In a small remote, this contact joins the rim of a CR2032 cell to the circuit board above it.

- Datum: the first of two 1.2 mm holes in the board, at its underside. The second hole is 2.4 mm further along x. The board is 1.2 mm thick.
- The cell is 20 mm across. Its centre is at x 10.7 mm and 12.4 mm to the side of the line of holes. Its rim lies 2.0 to 4.9 mm below the board.
- The cell slides in square to the line of holes, toward it, each time it is changed.
- Contact force about 1 N. The current is 8 mA.
- It must stand by itself until it is soldered, and not turn when the cell pushes.
- 100,000 a year.

A blade standing on edge beside the cell meets its rim over most of the height and needs almost no width. It is stamped from phosphor bronze strip, 0.3 mm thick, which springs, conducts and solders.

Two legs, 1 mm wide and 2 mm long, go through the board, with 0.8 mm left over for solder. Two legs, not one, keep the leaf from turning. But with straight legs it does not stand by itself: the legs are 0.3 mm thick and have 0.66 mm of room in the round holes, and the blade's weight tips the leaf by up to 16 degrees, which is 1 mm at the blade. So before soldering, the 0.8 mm ends are bent over on the board, one to each side, with the root held square. Each end reaches 0.65 mm out from its leg, past the hole's edge, which is at most 0.45 mm away, and keeps the leaf from tipping one way. The root reaches 4.6 mm down, and the blade, 2.4 mm high, leaves it level with the rim.

The blade is bent 15 degrees, so that it lies on a tangent of the cell and touches it 9.8 mm from the bend. With 11.6 mm of length its end runs past the contact, and the arriving cell meets a flat flank and no edge.

This is the shape with the cell in place. The blade springs from the end of the deep part of the root, 0.8 mm before the bend, so the cell's lever is 10.7 mm. At that length the blade gives about 1.4 N/mm, or 0.7 mm for 1 N. The root twists as well, in the 2.2 mm between blade and board, which adds about 0.3 mm. So the blade is bent to 21 degrees before fitting, which is 1 mm further at the contact, to press with 1 N. The arriving cell then first meets it 0.5 mm short of its end, still on the flat. The stress in it is then 10.7 x 6/(2.4 x 0.3²) = 297 MPa. The model below shows the leaf as fitted, with its leg ends bent over and the blade pressed back to 15 degrees.

CAD program (CadQuery, mm):

```python
"""Rim leaf. A blade on a root with two solder legs; y points to the board, and z to the cell's side.

The datum, the first hole's centre at the board's underside, lies at (0.5, 4.6, 0.15).
"""

import math

import cadquery as cq

LEAF_T = 0.3
LEAF_R = 0.6
RIM_ROOT = 4.2
RIM_BLADE = 11.6
RIM_BEND = 15  # with the cell in place; 21 before fitting
RIM_HIGH = 2.4
RIM_DEEP = 4.6
RIM_LEGS = (0.5, 2.9)
RIM_LEG = (1, 1)  # width, and length up to the fold
FOLD_R = 0.2
LEG_END = 0.45  # beyond the fold; a leg is 2 long before it is bent over

bend = math.radians(RIM_BEND)
outer_r = LEAF_R + LEAF_T
strip = (
    cq.Workplane("XZ")
    .lineTo(RIM_ROOT, 0)
    .tangentArcPoint(
        (RIM_ROOT + outer_r * math.sin(bend), outer_r * (1 - math.cos(bend))), relative=False
    )
    .polarLine(RIM_BLADE, RIM_BEND)
    .polarLine(LEAF_T, RIM_BEND + 90)
    .polarLine(RIM_BLADE, RIM_BEND + 180)
    .tangentArcPoint((RIM_ROOT, LEAF_T), relative=False)
    .lineTo(0, LEAF_T)
    .close()
    .extrude(-RIM_HIGH)
)
strip = strip.union(
    cq.Workplane("XY").box(RIM_LEGS[1] + RIM_LEG[0] / 2, RIM_DEEP, LEAF_T, centered=False)
)

fold_y = RIM_DEEP + RIM_LEG[1]
for x, side in zip(RIM_LEGS, (1, -1)):  # bent over on the board before soldering, one to each side
    inner_z = LEAF_T / 2 + side * LEAF_T / 2
    outer_z = LEAF_T / 2 - side * LEAF_T / 2
    fold_z = inner_z + side * FOLD_R
    end_z = fold_z + side * LEG_END
    leg = (
        cq.Workplane("YZ", origin=(x - RIM_LEG[0] / 2, 0, 0))
        .moveTo(RIM_DEEP, outer_z)
        .lineTo(fold_y, outer_z)
        .tangentArcPoint((fold_y + FOLD_R + LEAF_T, fold_z), relative=False)
        .lineTo(fold_y + FOLD_R + LEAF_T, end_z)
        .lineTo(fold_y + FOLD_R, end_z)
        .lineTo(fold_y + FOLD_R, fold_z)
        .tangentArcPoint((fold_y, inner_z), relative=False)
        .lineTo(RIM_DEEP, inner_z)
        .close()
        .extrude(RIM_LEG[0])
    )
    strip = strip.union(leg)

result = strip
```
